- Anchors the torque arm of a drive wheel's reducer to the frame of a transfer cart.
- Datum: y forward from the cart's middle, z up from the floor.
- The arm's rubber bush has a steel sleeve that bears on this part's outboard face, at y 1000, z 400. One M16 bolt passes through the sleeve and reaches 19 mm past that face.
- Load through the bolt: about 5 kN in the plane of the face, in either direction as the drive reverses. That is 1500 N m of wheel torque on a 354 mm lever, plus some of the motor's weight.
- It can be welded to two cross plates, with facing sides at y 857.5 and y 1180. Both reach from at least z 350 to the deck's underside at z 502.
- 100 a year; indoors.

A plate that bridges the two cross plates puts the torque straight into the frame, with no bracket hanging in bending. It is 322.5 mm long and 152 mm high, from z 350 to the deck.

Bending hardly matters: 5 kN near mid-span gives about 0.4 kN m, or 5 MPa on this section. The bolt sets the thickness. In 20 mm of plate, all 19 mm of its reach finds thread, so no nut is needed behind it. The hole's centre is 50 mm above the lower edge.

The outline is laser-cut from S355. The M16 hole is tapped after welding, when the plate has its final place relative to the drive.

CAD program (FreeCAD, mm):

```python
"""Torque rib, drawn flat: x is the brief's y, forward from the cart's middle; y is the brief's z, up from the floor; z = 0 is the middle of its thickness."""

import FreeCAD as App
import Part
from FreeCAD import Vector

FRONT = -1
REAR = 1
TOP = 510
DECK_T = 8
UNDER = TOP - DECK_T
POCKET_Y = {FRONT: 855, REAR: 940}
FLANGE_T = 20
HEAVY_T = 25
OUTRIGGER_LOW = 350
OUTRIGGER_Y = {end: y - 10 for end, y in POCKET_Y.items()}
AXLE_Y = 1250
BEARER_Y = 60
MOTOR_OFFSET = 250
ARM_EYE_Z = 400

x0 = OUTRIGGER_Y[FRONT] + HEAVY_T / 2
x1 = AXLE_Y - BEARER_Y - FLANGE_T / 2

rib = Part.makeBox(x1 - x0, UNDER - OUTRIGGER_LOW, FLANGE_T, Vector(x0, OUTRIGGER_LOW, -FLANGE_T / 2))
hole = Part.makeCylinder(16 / 2, FLANGE_T + 2, Vector(AXLE_Y - MOTOR_OFFSET, ARM_EYE_Z, -FLANGE_T / 2 - 1))

result = rib.cut(hole)
Part.show(result)
```
